- Job: in a ball-screw leg, meets a polyurethane buffer ring when the leg reaches its lower end.
- Sits under the ball nut's flange: 48 mm across, cut to 40 mm between flats, with four 5.5 mm holes on a 38 mm circle.
- Four M5 screws pass up through the flange into a piston; their heads lie on the buffer's side.
- A 16 mm screw turns through the middle.
- Buffer ring: 22 mm inside, 45 mm outside. It must be met over its whole face, with nothing standing out.
- All of it slides in a 56 mm bore.
- Load: 18 kN in the worst fall.
- Greased and enclosed.
- 360 a year.

The nut's flange is only 40 mm between flats, so alone it would leave part of a 45 mm ring bare, and screw heads would dig into the rest. A plain disc between them cures both.

- **Size:** 54 mm across, which leaves 1 mm to the bore all round; two sides are cut to 50 mm.
- **Hole:** 20 mm, clear of the screw by 2 mm and smaller than the ring's 22 mm, so the ring's whole face is covered.
- **Thickness:** 4 mm. An M5 countersink is 2.85 mm deep; 3 mm sheet would leave an edge of 0.15 mm.
- **Pressure:** 18,000 N / 1,210 mm² = 15 MPa, light work for S235.

It is laser-cut from sheet, then countersunk. Blackening is enough in grease, and adds no paint thickness under the screws.

CAD program (CadQuery, mm):

```python
"""Striker. Under the ball nut's flange: it hides the screws' heads, and meets the whole face of the lower buffer."""

import cadquery as cq

CLEAR = {3: 3.4, 4: 4.5, 5: 5.5, 6: 6.6, 8: 9, 10: 11, 12: 13.5}
SINK = 2.24  # a countersunk head, in thread diameters
SCREW_D = 16
NUT_CIRCLE = 38
STRIKER = (54, 4, 50)

across, t, flats = STRIKER
result = (
    cq.Workplane("XY")
    .circle(across / 2)
    .circle((SCREW_D + 4) / 2)
    .extrude(t)
    .intersect(cq.Workplane("XY").box(2 * across, flats, t, centered=(True, True, False)))
    .faces("<Z")
    .workplane(origin=(0, 0, 0))
    .polarArray(NUT_CIRCLE / 2, 45, 360, 4)
    .cskHole(CLEAR[5], SINK * 5, 90)
)
```
